- Front plate of a gearbox; a twin stands 30 mm behind. Datum: x from the middle, z from the base plate's top.
- Front 6000 bearings (26 x 8), fitted from behind, at (±49, 238), (±30, 182), (±21, 139), (±30, 90), (122, 189).
- M5 spacer bolts at (±125, 52) and (±125, 275), with 8 mm spigots.
- On the front: 6 mm dowels at (±55, 205); M8 thread inserts at (±67, 177); rod holders with two M4 screws, 10 apart, at (±66, 90) upright and at (122, 140) and (122, 238) level; M3 for sensors at (-55, 115) and (95, 162). The second sensor's lead runs back through the plate at (120, 108).
- Base screws M5 at x ±105 from below; a shelf at z 294, M5 at x -120 and 72.
- A gear train within x ±55 passes below, up to z 33.
- A press pushes up with 50 N, 145 mm in front.
- Room: x ±150, but on the base only ±134: there the side panels' sills, 1 mm high, slide in under the plate.
- 1,200 a year.

Nine bearings must line up with a twin plate, but the outline is free. So outline and windows are laser-cut from 10 mm 6061-T6, and only seats and holes go on the mill.

Ten millimetres holds an 8 mm bearing and leaves a 2 mm lip, 21 across, that stops its outer ring at the front. The seats are 26.01 mm, a sliding fit. The same thickness takes M5 threads in the edges, 12 mm deep, so base and shelf need no brackets.

Two legs, x 75 to 131, stand on the base and leave the gear train an opening up to z 42.

The press's 50 N at 145 mm makes 7.3 N m. Its rod holders stand 98 apart, so each pulls or pushes with about 74 N, shared by two M4 screws.

Seven windows between the seats take out nearly 0.5 kg. Dowel holes are reamed 0.02 under size to grip their pins.

CAD program (build123d, mm):

```python
"""Shaft plate, drawn lying flat: y is the height, with the base plate's top at y = 10, so heights here are 10 more than in the brief. The front face is at z = 10."""

import math
from build123d import *

BASE_Z = 10
SHELF_T = 2
ROLLERS = {"upper": (49, 248, 66, 16), "middle": (30, 192, 36, 12), "lower": (21, 149, 22, 8)}  # x, z, diameter, ribs
LATCH_X = 67
LATCH_Z = 187
SHUTTER_X = 30
SHUTTER_Z = 100
SHUTTER_THROW = 10
PRESS_X = 122
PRESS_Z = 199
PRESS_THROW = 13
HOLDER_T = 12
HOLDER_PITCH = 10
SHUTTER_GUIDE = 60
PRESS_GUIDE = 43
MODULE = 1
PINION = 20
LARGE = 98
MEDIUM = 60
SMALL = 42
UPPER_TEETH, LOWER_TEETH = 104, 52  # gears of a second gearbox, for the agitators; this plate doesn't use them
DOWEL_GRIP = 0.02
PLATE_T = 10
BEARING_W = 8
BEARING_LIP_D = 21
BEARING_BORE = 26.01
SHELF_Z = 304
GEAR_PLATE_HALF = 146
MOTOR_PILOT = 24
MOTOR_BOLT_R = 35
GEARBOX_SPACERS = [(s * 125, z) for s in (-1, 1) for z in (62, 285)]
AGITATOR_SPACERS = [(108, 388), (180, 324), (270, 405)]
GEAR_PLATE_FEET, AGITATOR_PLATE_FEET = (-105, 105), (200, 270)
BULKHEAD_DOWELS, BULKHEAD_DOWEL = [(-55, 215), (55, 215)], (6, 24)
SHELF_SCREWS = {"front": (-120, 72), "rear": (-120, 0)}
LOWER_AGITATOR = (112, 345)
AGITATOR_PINION = (255, 340)


def polar(r, angle, about=(0, 0)):
    return about[0] + r * math.cos(math.radians(angle)), about[1] + r * math.sin(math.radians(angle))


def bearing_to(a, b):
    return math.degrees(math.atan2(b[1] - a[1], b[0] - a[0]))


def centres(teeth, other):
    return MODULE * (teeth + other) / 2


def between(a, ra, b, rb):
    """The place ra from a and rb from b, on the left of the way from a to b."""
    d = math.dist(a, b)
    return polar(ra, bearing_to(a, b) + math.degrees(math.acos((ra**2 + d**2 - rb**2) / (2 * ra * d))), a)


ROLLER_AXES = {f"{name} {hand} roller": (s * x, z) for name, (x, z, _, _) in ROLLERS.items() for hand, s in (("left", -1), ("right", 1))}
GEARBOX_AXES = {**ROLLER_AXES, "left shutter crank": (-SHUTTER_X, SHUTTER_Z), "right shutter crank": (SHUTTER_X, SHUTTER_Z), "press crank": (PRESS_X, PRESS_Z)}
GEARBOX_MOTORS = {  # place and turn of the flange
    "upper roller motor": (polar(centres(LARGE, PINION), 195, GEARBOX_AXES["upper left roller"]), 0),
    "lower roller motor": (between(GEARBOX_AXES["lower left roller"], centres(SMALL, PINION), GEARBOX_AXES["middle left roller"], centres(MEDIUM, PINION)), -25),
    "shutter motor": ((SHUTTER_X + centres(MEDIUM, PINION), SHUTTER_Z), 90),
    "press motor": ((PRESS_X - centres(SMALL, PINION), PRESS_Z), 0)}
AGITATOR_SLOPE = 16 * 360 / (UPPER_TEETH + LOWER_TEETH)
UPPER_AGITATOR = polar(centres(UPPER_TEETH, LOWER_TEETH), AGITATOR_SLOPE, LOWER_AGITATOR)
AGITATOR_AXES = {"upper agitator": UPPER_AGITATOR, "lower agitator": LOWER_AGITATOR,
                 "agitator idler": between(AGITATOR_PINION, centres(PINION, SMALL), UPPER_AGITATOR, centres(SMALL, UPPER_TEETH))}
HOLDERS = [((s * (SHUTTER_GUIDE + HOLDER_T / 2), SHUTTER_Z), 90 * s) for s in (-1, 1)] + [((PRESS_X, PRESS_Z + s * (PRESS_GUIDE + HOLDER_T / 2)), 90 + 90 * s) for s in (-1, 1)]
HOLDER_SCREWS = [polar(s * HOLDER_PITCH / 2, turn, at) for at, turn in HOLDERS for s in (-1, 1)]
HALL_REACH = 19  # from a Hall switch's tip to its screw
GEARBOX_HALLS = [(polar(SHUTTER_THROW + 6.5 + HALL_REACH, 135, GEARBOX_AXES["left shutter crank"]), -45), (polar(PRESS_THROW + 6.5 + HALL_REACH, 225, GEARBOX_AXES["press crank"]), 45)]
AGITATOR_HALL = polar(13.5 + HALL_REACH, -45, LOWER_AGITATOR), 135


def motor_bolts(at, turn=0):
    return [polar(MOTOR_BOLT_R, turn + 45 + 90 * k, at) for k in range(4)]


def level(z):
    return Plane.XY.offset(z)


def outline(points, plane=Plane.XY, inset=0):
    """A face through corners (u, v) or (u, v, radius), with its edges moved in by inset."""
    if sum(a[0] * b[1] - b[0] * a[1] for a, b in zip(points, [*points[1:], points[0]])) < 0:
        points = points[::-1]
    corners, edges = [], []
    for before, here, after in zip([points[-1], *points], points, [*points[1:], points[0]]):
        p = Vector(*here[:2])
        a, b = (p - Vector(*before[:2])).normalized(), (Vector(*after[:2]) - p).normalized()
        turn = math.atan2(a.cross(b).Z, a.dot(b))
        left = Vector(-a.Y - b.Y, a.X + b.X).normalized()
        p += left * (inset / math.cos(turn / 2))
        r = max(here[2] - math.copysign(1, turn) * inset, 0.3) if len(here) > 2 and here[2] else 0
        run = r * abs(math.tan(turn / 2))
        corners.append((p - a * run, p + left * math.copysign(r / math.cos(turn / 2) - r, turn), p + b * run, r))
    for (start, middle, end, r), following in zip(corners, [*corners[1:], corners[0]]):
        if r:
            edges.append(Edge.make_three_point_arc(start, middle, end))
        if (following[0] - end).length > 1e-6:
            edges.append(Edge.make_line(end, following[0]))
    return plane * Face(Wire(edges))


def box(u0, u1, v0, v1, r=0):
    return [(u0, v0, r), (u1, v0, r), (u1, v1, r), (u0, v1, r)]


def mirrored(points):
    return [(-p[0], *p[1:]) for p in points[::-1]]


def both_sides(points):
    return [*points, *mirrored(points)]


def circles(plane, places, d):
    return [plane * Pos(*at) * Face(Wire.make_circle(d / 2)) for at in places]


def turned(points):
    """Half the section of a round piece: corners (radius, z)."""
    return outline(points, Plane.XZ)


LATCHES = [(-LATCH_X, LATCH_Z), (LATCH_X, LATCH_Z)]
SHELF_TOP = SHELF_Z + SHELF_T
SPIGOT_D = 8
SPIGOT_L = 2
EDGE_HOLE = (12, 15)


def bearing_seat():
    """For a 6000 bearing, from the face at z = 0 down through the plate."""
    r = BEARING_BORE / 2
    return Solid.revolve(turned([(0, 0), (r + 0.5, 0), (r, -0.5), (r, -BEARING_W), (BEARING_LIP_D / 2, -BEARING_W), (BEARING_LIP_D / 2, -PLATE_T), (0, -PLATE_T)]), 360, Axis.Z)


def gear_plate(shape, windows, axes, spacers, motors=(), tapped_holes=(), edges=(), dowels=()):
    """A plate of a gearbox. With motors its seats open upward, without them downward. tapped_holes: (place, size); edges: (place, way) of M5 holes in its rim."""
    face = level(PLATE_T) if motors else Plane((0, 0, 0), (1, 0, 0), (0, 0, -1))
    on_face = lambda places: [(x, y if motors else -y) for x, y in places]
    with BuildPart() as p:
        with BuildSketch():
            add(outline(shape))
            add([outline(window) for window in windows], mode=Mode.SUBTRACT)
            for at, d in [*tapped_holes, *((at, BULKHEAD_DOWEL[0] - DOWEL_GRIP) for at in dowels), *((at, 5.5 if motors else 5) for at in spacers), *((at, MOTOR_PILOT) for at, _ in motors), *((bolt, 4) for motor in motors for bolt in motor_bolts(*motor))]:
                with Locations(at):
                    Circle(d / 2, mode=Mode.SUBTRACT)
        extrude(amount=PLATE_T)
        add([face * Pos(*at) * bearing_seat() for at in on_face(axes)], mode=Mode.SUBTRACT)
        extrude(circles(face, on_face(spacers), SPIGOT_D), -SPIGOT_L - 0.3, mode=Mode.SUBTRACT)
        for at, way in edges:
            add(edge_hole(at, way), mode=Mode.SUBTRACT)
    return p.part


def tapped_hole(d, core, thread, depth):
    """A blind tapped hole from z = 0 upward, with its drill's point."""
    return Solid.revolve(turned([(0, 0), (d / 2, 0), (d / 2, thread), (core / 2, thread), (core / 2, depth), (0, depth + 0.3 * core)]), 360, Axis.Z)


def edge_hole(at, way):
    return Plane((*at, PLATE_T / 2), z_dir=(0, way, 0)) * tapped_hole(5, 4.2, *EDGE_HOLE)


GEAR_PLATE = both_sides([(75, 52, 12), (75, BASE_Z), (131, BASE_Z), (131, 22, 4), (GEAR_PLATE_HALF, 22, 3), (GEAR_PLATE_HALF, SHELF_Z, 3)])
AGITATOR_PLATE = [(90, 314, 6), (168, 314, 4), (176, SHELF_TOP), (284, SHELF_TOP), (284, 420, 10), (150, 420, 20), (90, 398, 10)]
GEARBOX_WINDOWS = [box(-134, -92, 80, 150, 10), box(-26, 26, 218, 280, 10)]
PLATES = {
    "shaft plate": dict(shape=GEAR_PLATE, windows=[*GEARBOX_WINDOWS, box(-134, -82, 162, 268, 10), box(84, 134, 80, 134, 10), box(70, 96, 202, 278, 10), box(-74, -46, 138, 174, 8), box(46, 82, 140, 172, 8)], axes=list(GEARBOX_AXES.values()), spacers=GEARBOX_SPACERS,
                        tapped_holes=[*((at, 4) for at in HOLDER_SCREWS), *((at, 8) for at in LATCHES), *((at, 3) for at, _ in GEARBOX_HALLS)], dowels=BULKHEAD_DOWELS,
                        edges=[*(((x, BASE_Z), 1) for x in GEAR_PLATE_FEET), *(((x, SHELF_Z), -1) for x in SHELF_SCREWS["front"])]),
    "motor plate": dict(shape=GEAR_PLATE, windows=[*GEARBOX_WINDOWS, box(72, 112, 240, 292, 10), box(108, 136, 80, 160, 10), box(-134, -102, 162, 192, 10), box(-82, -54, 66, 120, 10)], axes=list(GEARBOX_AXES.values()), spacers=GEARBOX_SPACERS, motors=list(GEARBOX_MOTORS.values()),
                        edges=[*(((x, BASE_Z), 1) for x in GEAR_PLATE_FEET), *(((x, SHELF_Z), -1) for x in SHELF_SCREWS["rear"])]),
    "agitator motor plate": dict(shape=AGITATOR_PLATE, windows=[box(205, 252, 382, 410, 10)], axes=list(AGITATOR_AXES.values()), spacers=AGITATOR_SPACERS, motors=[(AGITATOR_PINION, 0)],
                                 tapped_holes=[(AGITATOR_HALL[0], 3)], edges=[((y, SHELF_TOP), 1) for y in AGITATOR_PLATE_FEET]),
    "agitator end plate": dict(shape=AGITATOR_PLATE, windows=[box(205, 252, 368, 410, 10), box(136, 166, 326, 368, 10)], axes=list(AGITATOR_AXES.values()), spacers=AGITATOR_SPACERS,
                               edges=[((y, SHELF_TOP), 1) for y in AGITATOR_PLATE_FEET])}

result = gear_plate(**PLATES['shaft plate'])
```
